- End fitting of a removable strut that props a pole on a portable quay-side station. The same fitting serves both ends.
- Strut tube: 18 mm outside, 15 mm bore. The joint to it is permanent.
- Pin at each end: 6 mm, pulled by hand. Datum: the pin's axis.
- Upper fork: slot 11.6 mm wide, cheeks rounded at 15 mm about the pin. The strut swings 153 degrees here.
- Lower fork: slot 10.4 mm wide, its floor 9 mm from the pin's axis.
- Load: 135 N along the strut, either way.
- Salt air and rain; 400 a year.

With 135 N on a 6 mm pin the stress hardly matters: over 10 mm of width the pin bears at 2.3 MPa. The forks and the tube set the shape.

The eye is turned from 6061-T6 bar at the tube's own 18 mm, so the tube runs into it without a step. Two milled flats leave a tongue 10 mm wide, 0.4 mm less than the narrower slot. They run 17 mm back from the pin, because the upper fork's cheeks reach 15 mm and the full round has to swing past them. The end is a ball of 8.7 mm radius, centred on the pin's axis, which leaves 0.3 mm over the lower slot's floor. At the bar's own 9 mm the two would touch, with no clearance: a ball 0.2 mm too big would hold the eye too high for the pin to go in. The tongue is turned down with the ball, to 17.4 mm, so that no ledge is left between them. The hole is reamed to 6.1 mm so that the pin slides out by hand.

Behind an 8 mm collar, a spigot of 14.7 mm goes 22 mm into the tube. The 0.3 mm difference leaves a glue line of 0.15 mm all round, and about 1,000 mm² of bond carries the load at 0.13 MPa. Anodising protects it from salt.

CAD program (build123d, mm):

```python
"""Brace eye."""

import functools
from build123d import *

FIT = 0.1
LOOSE_FIT = 0.3
LEAD_IN = 0.5
PIN = 6
BRACE_D = 18
BRACE_WALL = 1.5
EYE_W = 10
EYE_R = 8.7  # of ball and tongue: 0.3 clear of the lower slot's floor, which lies 9 from the pin's axis
EYE_NECK = 17
EYE_BODY = 8
SPIGOT_L = 22
UP = (Align.CENTER, Align.CENTER, Align.MIN)
DOWN = (Align.CENTER, Align.CENTER, Align.MAX)
piece = functools.cache


def toward(point, way, x=None):
    """The place at a point whose Z axis points that way."""
    return Plane(point, x_dir=x, z_dir=way).location


def outline(points):
    """A polygon as a face in the XY plane; a third number rounds that corner."""
    flat = [p[:2] for p in points]
    area = sum(a[0] * b[1] - a[1] * b[0] for a, b in zip(flat, flat[1:] + flat[:1]))
    face = Face(Wire.make_polygon(flat if area > 0 else flat[::-1]))
    for x, y, radius in (p for p in points if len(p) > 2):
        face = face.fillet_2d(radius, [face.vertices().sort_by_distance((x, y, 0))[0]])
    return face


def drilled(places, d, depth):
    """Holes from each place, against its Z axis."""
    with Locations(*places):
        Cylinder(d / 2, depth, align=DOWN, mode=Mode.SUBTRACT)


def spun(profile):
    """Revolves (radius, z) points about Z."""
    revolve(Plane.XZ * outline(profile), Axis.Z)


SPIGOT_D = BRACE_D - 2 * BRACE_WALL - LOOSE_FIT
EYE_SHOULDER = -EYE_NECK - EYE_BODY


def spigot(shoulder, way):
    """The end that is bonded into a brace tube, from its tip to the tube's outside."""
    tip = shoulder + way * SPIGOT_L
    return [(0, tip), (SPIGOT_D / 2 - LEAD_IN, tip), (SPIGOT_D / 2, tip - way * LEAD_IN), (SPIGOT_D / 2, shoulder), (BRACE_D / 2, shoulder)]


@piece
def make_brace_eye():
    with BuildPart() as eye:
        spun([*spigot(EYE_SHOULDER, -1), (BRACE_D / 2, -EYE_NECK), (EYE_R, -EYE_NECK), (EYE_R, 0), (0, 0)])
        with BuildSketch(Plane.XZ):
            Circle(EYE_R)
            Rectangle(BRACE_D, BRACE_D, align=(Align.MIN, Align.MIN), mode=Mode.INTERSECT)
        revolve(axis=Axis.Z)
        with Locations(*((s * (EYE_W + BRACE_D) / 2, 0, -EYE_NECK) for s in (-1, 1))):
            Box(BRACE_D, 2 * BRACE_D, 2 * EYE_NECK, align=UP, mode=Mode.SUBTRACT)
        drilled([toward((EYE_W / 2, 0, 0), (1, 0, 0))], PIN + FIT, EYE_W)
    return eye.part


result = make_brace_eye()
```
